Design the push rod of a swing-gate ram. It passes 2,500 N, push and pull, from the drive nut to the plug that holds the front fork, and most of it is out in the rain at full stroke.

The nut's shoulder and the plug's shoulder stand 578 mm apart. Both parts have M22 × 1 male threads: the nut's is 14 mm long, the plug's 18 mm. A bush with a 25.2 mm bore guides the rod, and a standard 25 mm wiper seals on it. A 16 mm lead screw, with a 20.6 mm collar on its tip, turns inside along most of the length. At full reach the ram's end pins are 1,253 mm apart. It makes 50 double strokes a day, and we build 4,000 rams a year.

The screw inside rules out a solid bar, and the wiper sets 25 mm outside. Stainless 304 tube of 25 × 2 mm fits both: its 21 mm bore clears the collar by 0.2 mm all round, and it can't lose a coating to the wiper. Ordinary stock won't do, though: its wall may be 10% over, and 2.2 mm leaves a 20.6 mm bore and no play at the collar, even without a weld bead. So the tube is ordered drawn, with no bead inside and the bore held to 21 ± 0.1 mm, which keeps at least 0.15 mm all round.

The tube is sawn to 578 mm, tapped M22 × 1 for 20 mm at both ends, and polished. The tapped length is longer than either male thread, so both shoulders seat on the rod's ends. The ends are alike, so the rod can't be fitted the wrong way round.

The threads are the weakest section, with 1.5 mm of wall: 2,500 N / 111 mm² = 23 MPa. For buckling, even if the rod's section ran the full 1,253 mm between pins, Euler gives 11.7 kN.

The part in build123d (millimetres):

```python
"""Rod."""

from build123d import *

FRONT_BEARING, FRONT_BEARING_X = (17, 35, 14), 161  # 3003, double-row angular contact, 6.2 kN static; it takes the thrust both ways
RETAINER_PILOT_AT = 6.2
RETAINER_PILOT_L = 3.8
ROD_D = 25
ROD_WALL = 2  # drawn tube with no bead inside, its bore held to 20.9 to 21.1 mm to clear the collar on the lead screw's tip
ROD_END = 807
ROD_THREAD = 22
NUT_FLANGE_T = 4
SHOE_L = 25
BUFFER_L = 15
PLUG_L = 20
SOCKET_X = FRONT_BEARING_X + FRONT_BEARING[2]
BUFFER_X = SOCKET_X + RETAINER_PILOT_AT + RETAINER_PILOT_L
NUT_X = BUFFER_X + BUFFER_L
SHOE_X = NUT_X + NUT_FLANGE_T
ROD_X = SHOE_X + SHOE_L


def turned(outline):
    """The solid of revolution about Z with this outline of (diameter, z) corners."""
    with BuildPart() as part:
        with BuildSketch(Plane.XZ):
            Polygon(*[(d / 2, z) for d, z in outline], align=None)
        revolve(axis=Axis.Z)
    return part.part


length, bore = ROD_END - ROD_X, ROD_D - 2 * ROD_WALL

result = turned([(ROD_D, 0), (ROD_D, length), (ROD_THREAD, length), (ROD_THREAD, length - PLUG_L), (bore, length - PLUG_L),
               (bore, PLUG_L), (ROD_THREAD, PLUG_L), (ROD_THREAD, 0)])
```
